Needed: 2,000 a year of a bearing support for the spring cylinder that helps a robot's shoulder. The cylinder swings on two journals, one support to each.
- Journal: 50 mm across and 61 mm long, in a bronze bush 50 × 60 × 56 mm. The journal's axis is the datum.
- Seat: a vertical machined face on the robot's frame, 41 mm in front of that axis and parallel to it, with two M16 threads 74 mm above and below it.
- Load: 31 kN on each support, pulling forward towards the seat and up to 19° above the horizontal.
- Motion: a slow swing of some 25°, all day.
- It must come off with the cylinder in place, in a dusty plant. The cylinder's end plate has two M16 × 1.5 threads, closed by plugs; jack screws put in their place can push the piston in and take the pull off. A cable bracket on two M6 screws stands 8 mm outside one of the two supports.

The pull presses this part onto its seat. Only the upward share, 31 × sin 19° = 10 kN, tries to slide it, and two M16 screws hold that by friction. So a plain block with a foot is enough, with no key or shoulder.

I cast it in ductile iron, drafted both ways from its middle plane, so that it parts cleanly in the sand. It is 62 mm wide, which covers the 56 mm bush. The bush bears 31,000 / (50 × 56) = 11 MPa. Round the 60 mm bore there are about 28 mm of iron, but 11 mm towards the seat, where the frame backs it. The foot reaches 92 mm above and below the axis, past the screws, and grips 32 mm under their heads. The heads face rearward, clear of the cylinder's path, so each support unscrews from behind. It then slides 60 mm outward, off its journal; on one side the cable bracket must come off before it. The springs pull in every pose, with 19.5 kN on each support even when the arm is upright. So no screw of a support may be loosened until the arm stands upright, jack screws in place of the two plugs have taken the pull off and a sling holds the cylinder. Seat, bore and screw faces are machined; the rest stays as cast and is painted.

CAD program (build123d, mm):

```python
"""The bearing support. The journal's axis is z here, with the origin at the middle of the width; the seat lies at x = -41, and y is vertical on the robot."""

import math
from dataclasses import dataclass
from functools import cache
from build123d import *

DRAFT = 1.5
LEAD_IN = 0.8
LUG_X = 190
PIVOT = (231, 50, 715)
LUG_R, LUG_W, LUG_HALF, LUG_FOOT = 58, 62, 92, 32
LUG_BUSH = (50, 60, 56)


def polar(r, angle, about=(0, 0)):
    return about[0] + r * math.cos(math.radians(angle)), about[1] + r * math.sin(math.radians(angle))


def bearing_to(a, b):
    return math.degrees(math.atan2(b[1] - a[1], b[0] - a[0]))


def four(x, y):
    return [(x, y), (-x, y), (-x, -y), (x, -y)]


def looking(x_dir, z_dir):
    return lambda x=0, y=0, z=0: Plane((x, y, z), x_dir, z_dir)


top = looking((1, 0, 0), (0, 0, 1))
rear = looking((0, 1, 0), (1, 0, 0))


def on(plane, at=(0, 0), rise=0, turn=0):
    """A plane parallel to another, moved and turned within it."""
    return Plane(plane.location * Pos(*at, rise) * Rot(0, 0, turn))


def flipped(plane):
    return Plane(plane.origin, plane.x_dir, -plane.z_dir)


def both_sides(half):
    """Corners above the x axis, completed by their mirror image."""
    return [*half, *((x, -y, r) for x, y, r in reversed(half) if y)]


def rounded(corners):
    """An outline as the circles that it runs round, anticlockwise; a hollow corner's radius is negative."""
    if sum(a[0] * b[1] - a[1] * b[0] for a, b in zip(corners, [*corners[1:], corners[0]])) < 0:
        corners = corners[::-1]
    circles = []
    for before, corner, after in zip([corners[-1], *corners], corners, [*corners[1:], corners[0]]):
        at, r = Vector(corner[:2]), corner[2] if len(corner) > 2 else 0
        a, b = (Vector(before[:2]) - at).normalized(), (Vector(after[:2]) - at).normalized()
        centre = at + (a + b) * (r / abs(a.cross(b).Z)) if r else at
        circles.append((centre.X, centre.Y, math.copysign(r, b.cross(a).Z)))
    return circles


def oblong(w, h, r, at=(0, 0)):
    if 2 * r == h:
        return [(at[0] + s * (w - h) / 2, at[1], r) for s in (1, -1)]
    return [(at[0] + x, at[1] + y, r) for x, y in four(w / 2 - r, h / 2 - r)]


def arcs(outline):
    """Start, middle, end and radius of each arc of an outline; straight lines join them."""
    normals = [bearing_to(a, b) - math.degrees(math.acos((a[2] - b[2]) / math.dist(a[:2], b[:2]))) for a, b in zip(outline, [*outline[1:], outline[0]])]
    found = []
    for (x, y, r), start, end in zip(outline, [normals[-1], *normals], normals):
        sweep = (end - start) % 360 if r > 0 else -((start - end) % 360)
        found.append((*(polar(r, start + sweep * f, (x, y)) for f in (0, 0.5, 1)), r))
    return found


def sketch(outline):
    with BuildSketch() as drawn:
        if len(outline) == 1:
            with Locations(outline[0][:2]):
                Circle(outline[0][2])
        else:
            with BuildLine():
                bends = arcs(outline)
                for (start, middle, end, r), following in zip(bends, [*bends[1:], bends[0]]):
                    if r:
                        ThreePointArc(start, middle, end)
                    Line(end, following[0])
            make_face()
    face = drawn.face()
    return face if face.normal_at().Z > 0 else -face


def pad(outline, plane, height, edge=0, draft=DRAFT):
    """An outline raised from a plane (sunk, if the height is negative) with draft and a rounded edge."""
    face = plane * (sketch(outline) if height > 0 else -sketch(outline))
    with BuildPart() as raised:
        extrude(face, abs(height), taper=draft)
        if edge:
            fillet(raised.faces().sort_by(Axis(plane.origin, face.normal_at()))[-1].edges(), edge)
    return raised.part


def prism(outline, plane, height, edge=0):
    return pad(outline, plane, height, edge, 0)


def turned(profile, plane=Plane.XY):
    """A profile revolved about the plane's normal."""
    with BuildPart() as body:
        revolve(plane.location * (Plane.XZ * sketch(rounded(profile))), Axis(plane.origin, plane.z_dir))
    return body.part


def remove(*solids):
    add(list(solids), mode=Mode.SUBTRACT)


PITCH = {3: 0.5, 4: 0.7, 5: 0.8, 6: 1, 8: 1.25, 10: 1.5, 12: 1.75, 16: 2, 20: 2.5, 24: 3}
CLEARANCE = {3: 3.4, 4: 4.5, 5: 5.5, 6: 6.6, 8: 9, 10: 11, 12: 13.5, 16: 17.5, 20: 22}
HEAD = {3: (5.5, 2.5), 4: (7, 3), 5: (8.5, 4), 6: (10, 5), 8: (13, 6), 10: (16, 8), 12: (18, 10), 16: (24, 14), 20: (30, 17)}  # ISO 4762: head, key
DRILL_POINT = 0.18


@dataclass
class Holes:
    """Holes below a plane: drilled, tapped to a depth or reamed, with a counterbore (diameter, height) above it."""
    name: str
    plane: Plane
    points: list
    d: float
    depth: float
    thread: float = 0
    pitch: float = 0
    reamed: bool = False
    counterbore: tuple = ()
    point: float = DRILL_POINT

    @property
    def drill(self):
        return round(self.d - self.pitch + 0.01, 1) if self.thread else round(self.d - (0.2 if self.d < 13 else 0.5), 1) if self.reamed else self.d

    @property
    def drill_depth(self):
        return self.depth + 2 * self.reamed

    def solids(self):
        r, full = self.drill / 2, self.thread or self.reamed * self.depth
        mouth = [(0, self.counterbore[1]), (self.counterbore[0] / 2, self.counterbore[1]), (self.counterbore[0] / 2, 0)] if self.counterbore else [(0, 0)]
        sized = [(self.d / 2, 0), (self.d / 2, -full), (r, -full)] if full else [(r, 0)]
        tool = turned([*mouth, *sized, (r, -self.drill_depth), (0, -self.drill_depth - self.point * self.drill)])
        return [on(self.plane, at).location * tool for at in self.points]


def tapped(name, plane, points, d, thread, pitch=0, counterbore=()):
    pitch = pitch or PITCH[d]
    return Holes(name, plane, points, d, thread + math.ceil(2 * pitch), thread, pitch, counterbore=counterbore)


@dataclass
class Seat:
    """A bore below a plane, in steps (diameter, depth), each with a lead-in."""
    name: str
    plane: Plane
    steps: list

    def solids(self):
        profile, level = [(0, 0)], 0
        for d, depth in self.steps:
            profile += [(d / 2 + LEAD_IN, -level), (d / 2, -level - LEAD_IN), (d / 2, -depth)]
            level = depth
        return [turned([*profile, (0, -level)], self.plane)]


@dataclass
class Pocket:
    """An oblong (length, width, corner radius) milled below a plane."""
    name: str
    plane: Plane
    size: tuple
    depth: float

    def solids(self):
        return [prism(oblong(*self.size), self.plane, -self.depth)]


@dataclass
class Bolting:
    """Socket screws of class 12.9, set with thread-locker, through a grip into tapped holes. Its plane is the joint face, and looks toward the heads."""
    name: str
    d: int
    length: int
    grip: float
    points: list
    dowel: tuple = ()
    slot: str = ""  # the piece, "tapped" or "clear", in which the dowel enters a radial slot; it is pressed into the other

    def dowel_hole(self, plane, side):
        if side == self.slot:
            return [Pocket(f"{self.name} dowel slot", on(plane, self.dowel), DOWEL_SLOT, DOWEL[1] / 2 + 1)]
        sliding = side == "clear" and not self.slot
        return [Holes(f"{self.name} dowel", plane, [self.dowel], DOWEL[0] + 0.02 * sliding, DOWEL[1] / 2 + sliding, reamed=True)] if self.dowel else []

    def tapped(self, plane=Plane.XY, through=0):
        return [tapped(f"{self.name} threads", plane, self.points, self.d, through or math.ceil(self.length - self.grip + 1.5 * PITCH[self.d])), *self.dowel_hole(plane, "tapped")]

    def clear(self, plane=Plane.XY, sunk=0):
        counterbore = (math.ceil(HEAD[self.d][0] * 1.08), sunk) if sunk else ()
        return [Holes(f"{self.name} holes", plane.offset(self.grip), self.points, CLEARANCE[self.d], self.grip + 0.5, counterbore=counterbore), *self.dowel_hole(flipped(plane), "clear")]

    def threads(self, plane=Plane.XY):
        depth = self.tapped()[0].thread
        return [{"male": False, "d": self.d, "pitch": PITCH[self.d], "from": on(plane, at).origin, "to": on(plane, at, -depth).origin} for at in self.points]


def machine(features):
    if features:
        remove(*(solid for feature in features for solid in feature.solids()))


DOWEL = (8, 20)
DOWEL_SLOT = (10, 8.06, 4.03)
LUG_BOLTS = Bolting("balancer lug", 16, 55, LUG_FOOT, [(0, -74), (0, 74)])


def both_ways(outline, width, edge):
    """A blank drafted both ways from its middle plane."""
    with BuildPart() as blank:
        for way in (1, -1):
            add(pad(outline, top(), way * width / 2, edge))
    return blank.part


LUG_SEAT = rear(LUG_X - PIVOT[0])


@cache
def lug_casting():
    with BuildPart() as lug:
        seat = LUG_SEAT.origin.X
        add(both_ways(rounded(both_sides([(LUG_R, LUG_R, LUG_R - 1), (seat + LUG_FOOT + 1.5, LUG_R, 3), (seat + LUG_FOOT + 1.5, LUG_HALF, 6), (seat - 10, LUG_HALF, 6)])), LUG_W, 4))
        split(bisect_by=LUG_SEAT)
    return lug.part


LUG_CUTS = [Seat("bush seat", top(z=LUG_W / 2), [(LUG_BUSH[1], LUG_W)]), *LUG_BOLTS.clear(on(LUG_SEAT, turn=90), 4)]
blank = lug_casting()
features = LUG_CUTS

with BuildPart() as piece:
    add(blank)
    machine(features)

result = piece.part
```
